A quadcopter's rotor that turns anticlockwise, seen from above, needs its propeller: 100,000 a year, cheap enough to sell as a spare. It sits on a knurled seat 7.4 mm across, over an M3 stud that stands 8.1 mm above the seat, and a nut 7.7 mm across needs the top 4.5 mm of that stud. The next rotor's axis is 177 mm away, and the body comes within 69 mm of this one. It must give 0.5 N at 7,200 rpm for as little power as possible, and 1.5 N at 12,300 rpm on no more than 15 mN m. Owners will fly it into grass.

Large propellers hover on less power, so I use most of the room: 127 mm across leaves about 5 mm to the body. Two blades with a pitch of about 75 mm suit the two speeds; thrust and torque are still to be tested.

It is moulded in unfilled PA6, which bends in grass where a brittle plastic would snap. The chord is widest, about 12 mm, a third of the way out, and falls to 4 mm at the tip. The underside of each section is straight and the top is arched. Both edges keep a 0.5 mm land, because a feather edge wouldn't fill.

At the hub the blade narrows to 6.4 x 1.9 mm. Half the full thrust at about 40 mm gives 30 N mm there. On the arched section that is roughly 10 MPa of tension in the underside and 15 MPa of compression in the top. At 12,300 rpm the blade also pulls outward with about 40 N, which adds 4 MPa of tension, so the underside sees 15 MPa at most. It will be less, because the blade rises toward its tip: the pull acts about 0.65 mm above the root's centroid and takes back some 26 of the 30 N mm. Moist PA6 yields at about 40 MPa.

The hub is 8 mm across and 3.6 mm high, which leaves the nut its 4.5 mm of stud. Its 3.1 mm bore centres it.

The model, in CadQuery:

```python
"""Propeller CCW."""

import cadquery as cq

PLAY = 0.1
HUB_D = 8
HUB_H = 3.6
STUD_D = 3
BLADE = [
    (0, 2.6, 2.6, 1.4, 1.4, 1.5),
    (4, 3.2, 3.2, 2.3, 0.9, 1.4),
    (7, 3.7, 3.4, 2.9, 0.7, 1.5),
    (10, 5.1, 5.3, 3.7, 0.2, 1.2),
    (19, 5.9, 6.4, 4.3, -0.5, 1),
    (30, 5.8, 6.4, 4.2, -0.2, 0.9),
    (42, 5.4, 5.6, 4, 0.9, 0.9),
    (54, 4.2, 4.3, 3.7, 1.9, 0.8),
    (61, 3, 2.8, 3.5, 2.5, 0.7),
    (63.5, 2.1, 1.8, 3.4, 2.7, 0.7),
]
BLADE_EDGE = 0.5  # a land in place of a feather edge
BLADE_SECTIONS = 26


def flowing(knots, rows, at):
    """The row at one place of a curve that passes through all rows and never overshoots them."""
    k = min(max(sum(u <= at for u in knots) - 1, 0), len(knots) - 2)
    h, t = knots[k + 1] - knots[k], (at - knots[k]) / (knots[k + 1] - knots[k])
    out = []
    for column in zip(*rows):
        rates = [(b - a) / (v - u) for a, b, u, v in zip(column, column[1:], knots, knots[1:])]
        slopes = [rates[0], *(2 * p * q / (p + q) if p * q > 0 else 0 for p, q in zip(rates, rates[1:])), rates[-1]]
        out.append((1 - t) ** 2 * ((1 + 2 * t) * column[k] + t * h * slopes[k]) + t * t * ((3 - 2 * t) * column[k + 1] + (t - 1) * h * slopes[k + 1]))
    return out


def blade_rows():
    return [flowing([r[0] for r in BLADE], BLADE, BLADE[-1][0] * k / BLADE_SECTIONS) for k in range(BLADE_SECTIONS + 1)]


def make_propeller_cw():
    sections = []
    for radius, ahead, behind, lead, trail, camber in blade_rows():
        back = [(-ahead + u * (ahead + behind), lead + u * (trail - lead) + BLADE_EDGE / 2 + camber * bulge) for u, bulge in ((0, 0), (0.1, 0.62), (0.33, 1), (0.66, 0.68), (1, 0))]
        section = (
            cq.Workplane("YZ", origin=(radius, 0, 0))
            .spline(back, parameters=[0, 0.15, 0.38, 0.68, 1])
            .lineTo(behind, trail - BLADE_EDGE / 2)
            .lineTo(-ahead, lead - BLADE_EDGE / 2)
            .close()
        )
        sections.append(section.val())
    blade = cq.Workplane(obj=cq.Solid.makeLoft(sections)).cut(cq.Workplane().box(2, 20, 20))
    return (
        cq.Workplane()
        .circle(HUB_D / 2)
        .extrude(HUB_H)
        .union(blade)
        .union(blade.rotate((0, 0, 0), (0, 0, 1), 180))
        .cut(cq.Workplane().circle((STUD_D + PLAY) / 2).extrude(HUB_H))
    )


result = make_propeller_cw().mirror("XZ")
```
